The last gear of a toy's gearbox turns the output shaft for a wheel or for the neck; each toy has three, which makes 180,000 a year. Its neighbour is a 10-tooth pinion of module 0.5, 20°, shifted by +0.35, with its axis 10.75 mm away and teeth 5.4 mm long, and it must sit fast on a 3.5 mm steel shaft whose knurl stands 0.07 mm proud, in a space 5.3 mm wide between case and lid. The speed is 76 rpm; the torque is 0.066 N m in use and 0.2 N m when the motor stalls, in either direction.

Stall decides this gear. At a pitch radius of 8.25 mm, 0.2 N m is 24 N on the teeth. A tooth is 0.78 mm thick at the root before any radius, and a load at its tip bends it with a lever of 1.04 mm. A 2 mm face would see about 123 MPa at the root, more than acetal stands. I use 4.9 mm, which brings it to 6 × 24 × 1.04 / (4.9 × 0.78²), about 50 MPa, and leaves 0.4 mm of end play in the 5.3 mm space.

Sharp corners at the roots would be notches, and such a notch can double the 50 MPa, past the 65 MPa or so at which acetal yields. So each root corner has a radius of 0.15 mm. That thickens the loaded section to 0.82 mm and brings the stress to about 42 MPa, or 58 MPa with what is left of the notch. The pinion's tips stay 0.2 mm off the root, so they clear the radius.

It has 33 teeth shifted by −0.35, to suit the pinion and the centres. At this volume it is injection moulded, and acetal gives low friction and tough teeth.

A solid block 4.9 mm thick would shrink unevenly and pull the teeth out of round. So a ring is cored out from one side, between radii of 3.7 and 5.8 mm. That leaves a 2 mm web, a rim of 1.65 mm under the teeth and a hub wall of 2 mm.

The bore is 3.44 mm. The knurl measures 3.64 mm over its crests and bites 0.2 mm, to carry the torque without a key. A chamfer leads the shaft in.

The model, in CadQuery:

```python
"""Output gear."""

import math
import cadquery as cq

OUTPUT_PRESS = 3.44
LEAD_IN = 0.3  # chamfer at a bore's mouth
MODULE = 0.5
WHEEL_TEETH = 33
SHIFT = 0.35
BACKLASH = 0.16
ROOT_R = 0.15  # in the corners of the tooth roots; sharp ones could yield at stall
CASE_H = 15.2
WHEEL_FACE = 2
FIRST_LEVEL = 2.6
LEVEL_STEP = 2.5
END_PLAY = 0.2
GEAR_LEVELS = [FIRST_LEVEL + LEVEL_STEP * k for k in range(4)]
OUTPUT_FACE = CASE_H - END_PLAY - GEAR_LEVELS[-1]  # wide enough for a stalled motor


def tan(degrees):
    return math.tan(math.radians(degrees))


def polar(r, degrees):
    return r * math.cos(math.radians(degrees)), r * math.sin(math.radians(degrees))


def teeth(count, module, shift, addendum=1.0):
    """An involute gear's outline, 20 degrees, with a tooth on +X."""
    pitch = module * count / 2
    base, root, tip = pitch * math.cos(math.radians(20)), pitch + module * (shift - 1.25), pitch + module * (shift + addendum)
    involute = lambda r: math.tan(a := math.acos(min(base / r, 1))) - a
    half = lambda r: math.degrees((math.pi / 2 + 2 * shift * tan(20) - BACKLASH / 2) / count + involute(pitch) - involute(r))
    foot, step = max(base, root), 360 / count
    middle = (foot + tip) / 2
    # A root corner's radius leaves the flank at the radius low, and meets the root circle at the angle away from the flank
    low, away = math.sqrt(root * (root + 2 * ROOT_R)), math.degrees(math.asin(ROOT_R / (root + ROOT_R)))
    at = lambda r, k, side: polar(r, k * step + side * half(r))
    floor = lambda k, side: polar(root, k * step + side * (half(root) + away))

    profile = cq.Workplane("XY").moveTo(*at(low, 0, -1))
    for k in range(count):
        profile = (
            profile.lineTo(*at(foot, k, -1))
            .threePointArc(at(middle, k, -1), at(tip, k, -1))
            .lineTo(*at(tip, k, 1))
            .threePointArc(at(middle, k, 1), at(foot, k, 1))
            .lineTo(*at(low, k, 1))
            .tangentArcPoint(floor(k, 1), relative=False)
            .threePointArc(polar(root, (k + 0.5) * step), floor(k + 1, -1))
            .tangentArcPoint(at(low, k + 1, -1), relative=False)
        )
    return profile.close()


result = (
    teeth(WHEEL_TEETH, MODULE, -SHIFT)
    .extrude(OUTPUT_FACE)
    .faces(">Z")
    .workplane(origin=(0, 0, 0))
    .hole(OUTPUT_PRESS)
    .faces(">Z")
    .workplane(origin=(0, 0, 0))
    .circle(5.8)
    .circle(3.7)
    .cutBlind(WHEEL_FACE - OUTPUT_FACE)
    .edges(cq.selectors.NearestToPointSelector((0, 0, 0)))
    .chamfer(LEAD_IN)
)
```
